A planetary rover's rear wheel pair hangs on a swinging lever, and this part is the fixed axle it swings on, at the end of a 55 mm titanium suspension tube. Take the thrust face as datum. The tube arrives square to the axle, centred 40 mm inboard. Outboard sit two flanged bushes of 50 mm bore, each 20 mm long, in a stack 86 mm long overall, and then an end cap with a 29.8 mm spigot and four M5 screws on a 40 mm circle. Three 12 mm pins on a 39.5 mm radius stand 10 mm proud of the face and stop the swing at ±45°. Round them a felt ring on the lever, 92 mm inside and 99 mm outside, rubs on the face and keeps the dust out. Three 5 mm cables and one of 3 mm pass through the middle. The wheels push up with 900 N, 275 mm outboard. It works in dust and deep cold, and two are needed a year.

The tube is titanium and has to be welded on, so the pivot is titanium grade 2 too, turned from bar. The journal is 49.75 mm across, which leaves play when the pressed bushes close in. It is 86.5 mm long, so the lever keeps 0.5 mm of end play under the cap.

The load makes 900 × 0.275 = 248 N m at the thrust face. With a 30 mm bore the section modulus is about 10,490 mm³, so the stress is only 24 MPa. The bore can therefore be generous to the cables, and the wall still takes the M5 threads.

Inboard, the boss is 100 mm across and 77 mm long, which covers the tube's whole width. It is hollowed to 89 mm to save mass, but 17 mm stays solid behind the thrust face, because the stop pins sit 12 mm deep there. Titanium galls, so the journal is anodised and runs in grease.

CAD program (CadQuery, mm):

```python
"""Bogie pivot."""

import cadquery as cq

PITCH = {3: 0.5, 4: 0.7, 5: 0.8, 6: 1.0, 8: 1.25, 16: 2.0}
BOGIE_HUB_L = 80
BOGIE_BOSS_L = 77
PIVOT_D = 50
PIVOT_BORE = 30
PIVOT_HUB_D = 100
JOURNAL_PLAY = 0.25
END_PLAY = 0.5
BUSH_FLANGE_T = 3
CAP_T = 6
HUB_END = 17
STOPS = 3
STOP_R = 39.5
STOP_PIN = 12
STOP_SUNK = 12

CAP_SCREW_M = 5
CAP_SCREW_L = 16


def journal(hub_length):
    """The corners of a pivot from its thrust face to its end, and back into its bore. It is anodised against galling, and runs in silver-plated bushes, in vacuum grease between two seals."""
    end = hub_length + 2 * BUSH_FLANGE_T + END_PLAY
    r, bore_r = (PIVOT_D - JOURNAL_PLAY) / 2, PIVOT_BORE / 2
    return [(r, 0), (r, end - 1), (r - 1, end), (bore_r + 0.5, end), (bore_r, end - 0.5)]


def cap_frame(hub_length):
    return cq.Workplane("XY", origin=(0, 0, hub_length + 2 * BUSH_FLANGE_T + END_PLAY))


hub_r = PIVOT_HUB_D / 2
skirt_r = (PIVOT_HUB_D - 11) / 2

# Half the section, revolved about Z
body = (
    cq.Workplane("XZ")
    .polyline([
        (hub_r - 1, -BOGIE_BOSS_L),
        (hub_r, -BOGIE_BOSS_L + 1),
        (hub_r, -1),
        (hub_r - 1, 0),
        *journal(BOGIE_HUB_L),
        (PIVOT_BORE / 2, -HUB_END),
        (skirt_r, -HUB_END),
        (skirt_r, -BOGIE_BOSS_L + 1),
        (skirt_r + 1, -BOGIE_BOSS_L),
    ])
    .close()
    .revolve(360, (0, 0, 0), (0, 1, 0))
)

# Tapped holes for the cap screws: the thread, then the tapping drill below it
pitch = PITCH[CAP_SCREW_M]
screw_depth = CAP_SCREW_L - CAP_T
screw_ring_r = (PIVOT_D + PIVOT_BORE) / 4
body = (
    body.copyWorkplane(cap_frame(BOGIE_HUB_L))
    .polarArray(screw_ring_r, 45, 360, 4)
    .hole(CAP_SCREW_M, screw_depth + 2 * pitch)
    .copyWorkplane(cap_frame(BOGIE_HUB_L))
    .polarArray(screw_ring_r, 45, 360, 4)
    .hole(round(CAP_SCREW_M - pitch, 1), screw_depth + 5 * pitch)
)

# Stop pins, sunk in the thrust face
result = (
    body.copyWorkplane(cq.Workplane("XY"))
    .polarArray(STOP_R, 0, 360, STOPS)
    .hole(STOP_PIN, STOP_SUNK)
)
```
